At a joint of a surgical robot's arm, screw heads and a cable lie in an open recess that must be closed against drapes and cleaning cloths. Take the joint's axis as origin on the flat aluminium face. The recess is a round bore of 51 mm, 11 mm deep. From it an 11 mm wide groove leads to a point 95 mm along and 24 mm to one side. An M3 thread lies at 49 mm along and 28 mm to the same side. A 3 mm cable rises from the joint and bends into the groove, where its top lies 2.5 mm below the face. The cap bears no load and must come off for service. Yearly need: 80.

One plate covers both bore and groove. Its outline wraps a 29 mm radius round the joint and 9 mm radii round the screw and the groove's end, so it overlaps the bore by 3.5 mm all round and the groove's end by as much.

A 50.4 mm spigot drops 2 mm into the bore and centres the cap. One M3 screw is then enough: spigot and screw together stop it from turning. Inside the spigot the underside is hollowed to 46 mm and leaves a 2 mm roof. That gives the cable 3 mm more height for its bend. The spigot's rim also crosses the groove's mouth, and the cable passes under it with 0.5 mm to spare.

The plate is 5 mm thick, with a 2 mm chamfer on the outer edge so that a cloth slides over it. Printed in ABS, then filled and painted, it needs no tooling for 80 a year.

The model, in FreeCAD:

```python
"""Lug cap. The joint's axis stands at SPAR_PIVOT, x 173.2 and y 100, not at the origin. The flat face is z = 0; the groove runs towards +x, and screw and groove's end lie to the -y side."""

import math
import FreeCAD as App
import Part
from FreeCAD import Vector

CLEAR = {2: 2.4, 2.5: 2.9, 3: 3.4, 4: 4.5, 5: 5.5, 6: 6.6, 8: 9, 10: 11, 12: 13.5}
PITCH_LINK = 200
SPAR_LEAN = 30
SPAR_PIVOT = (PITCH_LINK * math.cos(math.radians(SPAR_LEAN)), PITCH_LINK * math.sin(math.radians(SPAR_LEAN)))
SPAR_BACK = 62
FIN_BACK = 94
LUG_SCREW = (222, SPAR_BACK + 10)


def polar(radius, angle):
    return radius * math.cos(math.radians(angle)), radius * math.sin(math.radians(angle))


def disc(d, at, z0, z1):
    return Part.makeCylinder(d / 2, z1 - z0, Vector(*at, z0))


def hull(circles):
    """The outline that a string takes round circles (x, y, radius)."""
    normals = []
    for (x0, y0, r0), (x1, y1, r1) in zip(circles, circles[1:] + circles[:1]):
        normals.append(math.degrees(math.atan2(y1 - y0, x1 - x0) - math.acos((r0 - r1) / math.hypot(x1 - x0, y1 - y0))))
    return joined([[Vector(x, y, 0) + Vector(*polar(r, a + (b - a) % 360 * share), 0) for share in (0, 0.5, 1)] for (x, y, r), a, b in zip(circles, normals[-1:] + normals, normals)])


def joined(arcs):
    edges = []
    for (start, middle, end), following in zip(arcs, arcs[1:] + arcs[:1]):
        edges.append(Part.Arc(start, middle, end).toShape())
        edges.append(Part.LineSegment(end, following[0]).toShape())
    return Part.Face(Part.Wire(edges))


def rim_at(part, z):
    """The outer edges of the level faces at z."""
    return [e for f in part.Faces if f.BoundBox.ZLength < 1e-4 and abs(f.CenterOfMass.z - z) < 1e-4 for e in f.OuterWire.Edges]


LUG_CABLE = (268, FIN_BACK - 18)

cap = hull([(*SPAR_PIVOT, 29), (*LUG_SCREW, 9), (*LUG_CABLE, 9)]).extrude(Vector(0, 0, 5))
cap = cap.makeChamfer(2, rim_at(cap, 5))
cap = cap.fuse(disc(50.4, SPAR_PIVOT, -2, 0)).removeSplitter()
cap = cap.cut(disc(46, SPAR_PIVOT, -2, 3))
cap = cap.cut(disc(CLEAR[3], LUG_SCREW, 0, 5))

result = cap
Part.show(result)
```
